- Moving contact of a battery charger. A cart backs against it and pushes it in.
- Datum: inner face of the guide plate; outward is toward the cart.
- The guide plate's opening is 28 x 14 mm with 3.5 mm corners, 24 mm deep.
- At rest it stands 20 mm out of the opening; pushed in, it ends flush.
- Behind the plate is a chamber 37 x 21 mm and 24 mm deep for the full travel.
- A spring, 16 mm outside, presses from behind with 19 to 41 N, and the plate must hold the contact in.
- The lead comes on a brass stem with an M6 stud 10 mm long, screwed in from behind along the spring's axis.
- 58.4 V, 30 A, onto a flat brass pad, several times a day. Indoor dust.
- Two per charger: 400 a year.

Thirty amperes have to pass from a sliding piece into a screwed stem, so I make it solid, in brass. C360 conducts well enough for this section, 27.8 x 13.8 mm, and mills and taps cleanly from bar.

The tongue is 44 mm long: 24 through the guide and 20 standing out. It has 0.1 mm of play on each side, enough to slide without wobbling.

A flange of 36 x 20 mm, 4 mm thick, stops it behind the guide plate and gives the spring its seat. With the chamber's 24 mm that leaves exactly the 20 mm of travel.

The front edges have a 2.5 mm chamfer, so no sharp edge scrapes the pad when the cart arrives at a slight angle. From behind, an M6 hole 14 mm deep takes the 10 mm stud with room to spare, so the stem tightens on its shoulder and the current crosses a clamped face.

CAD program (CadQuery, mm):

```python
"""Contact."""

import cadquery as cq

CONTACT_PLATE = (124, 86, 10)
CONTACT_BOSS = (56, 25, 14)
TONGUE, TONGUE_OUT, TONGUE_FLANGE = (28, 14), 20, (36, 20, 4)
STEM_STUD = 10

tongue = (
    cq.Workplane("XY")
    .box(
        TONGUE[0] - 0.2,
        TONGUE[1] - 0.2,
        CONTACT_PLATE[2] + CONTACT_BOSS[2] + TONGUE_OUT,
        centered=(True, True, False),
    )
    .edges("|Z")
    .fillet(3.4)
    .faces(">Z")
    .edges()
    .chamfer(2.5)
)
flange = (
    cq.Workplane("XY", origin=(0, 0, -TONGUE_FLANGE[2]))
    .box(*TONGUE_FLANGE, centered=(True, True, False))
    .edges("|Z")
    .fillet(3.5)
)

result = (
    tongue.union(flange)
    .faces("<Z")
    .workplane(origin=(0, 0, -TONGUE_FLANGE[2]))
    .hole(6, STEM_STUD + 4)  # the stem that takes its lead is screwed tight against this face
)
```
